A stone-slab lifter is tilted by an air cylinder that has to swing about a cross axis near its front end, and this part gives it that axis. The cylinder's front face is 110 mm square, with a nose 55 mm in diameter and 38 mm long and four M10 threads on an 89 mm square. The swing axis crosses the cylinder's axis 42 mm ahead of that face. Two pivot pins lie on it, one from each side, with a 16 mm shank and an 18 mm long M12 end. They turn in bushes whose inner faces are 130.6 mm apart. The 25 mm piston rod passes through the middle, and its nut comes back to 39.6 mm ahead of the axis. The cylinder pushes with 6.3 kN and pulls with 5.9 kN, outdoors in wet stone dust. We need 100 a year.

The part must join a square cylinder face to two pins that share one line, so I make it a single block: 128 x 110 x 60 mm of 6061, milled and black anodised. At 128 mm it has 1.3 mm of room at each bush.

A 55.2 mm bore fits over the cylinder's nose and centres the block, so the four M10 screws in 11 mm holes only clamp. The block runs from the cylinder's face to 18 mm past the swing axis, which leaves 10 mm of metal in front of each pin.

Each pin's shank sits 10 mm deep in a 16 mm bore, and the M12 thread behind it pulls it home. The shank then takes most of the side load off the thread: 3.15 kN on 16 x 8.8 mm, between the chamfers, is a mean of 22 MPa. A 0.7 mm chamfer leads the pin in. The tap drill runs on into the centre bore.

The part in build123d (millimetres):

```python
"""Yoke. Trunnion flange on the cylinder's ISO 15552 face: pilot 55, four M10 on a square of 89."""

from build123d import *

M12 = (12, 1.75, 10.2)
CLEAR = {3: 3.4, 4: 4.5, 5: 5.5, 6: 6.6, 8: 9, 10: 11}
PIN_D = 16
PIN_THREAD = 18
RAM_SQUARE = 110
RAM_BOLTS = 89
RAM_PILOT = 55
YOKE_W, YOKE_Y, YOKE_SEAT, LEAD_IN = 128, (-42, 18), 10, 0.7
RAM_CORNERS = [(a * RAM_BOLTS / 2, b * RAM_BOLTS / 2) for a in (-1, 1) for b in (-1, 1)]
X = Vector(1, 0, 0)
UP = (Align.CENTER, Align.CENTER, Align.MIN)


def rod(at, along, d, length, mode=Mode.ADD):
    with Locations(Plane(at, z_dir=along)):
        Cylinder(d / 2, length, align=UP, mode=mode)


def bore(at, along, d, depth):
    rod(at, along, d, depth, Mode.SUBTRACT)


def tapped(at, along, thread, depth, drilled):
    """A tapped hole that goes on at the tap drill's size."""
    bore(at, along, thread[0], depth)
    bore(at, along, thread[2], drilled)


def lead_in(at, along, d):
    """The chamfer at a bore's mouth."""
    with Locations(Plane(at, z_dir=along)):
        Cone(d / 2 + LEAD_IN, d / 2, LEAD_IN, align=UP, mode=Mode.SUBTRACT)


with BuildPart() as yoke:
    with BuildSketch(Plane.XZ.offset(-YOKE_Y[1])):
        RectangleRounded(YOKE_W, RAM_SQUARE, 8)
        Circle(RAM_PILOT / 2 + 0.1, mode=Mode.SUBTRACT)
        with Locations(*RAM_CORNERS):
            Circle(CLEAR[10] / 2, mode=Mode.SUBTRACT)
    extrude(amount=YOKE_Y[1] - YOKE_Y[0])
    for side in (-1, 1):
        bore((side * YOKE_W / 2, 0, 0), -side * X, PIN_D, YOKE_SEAT)
        lead_in((side * YOKE_W / 2, 0, 0), -side * X, PIN_D)
        tapped((side * YOKE_W / 2, 0, 0), -side * X, M12, YOKE_SEAT + PIN_THREAD + 3, YOKE_W / 2)

result = yoke.part
```
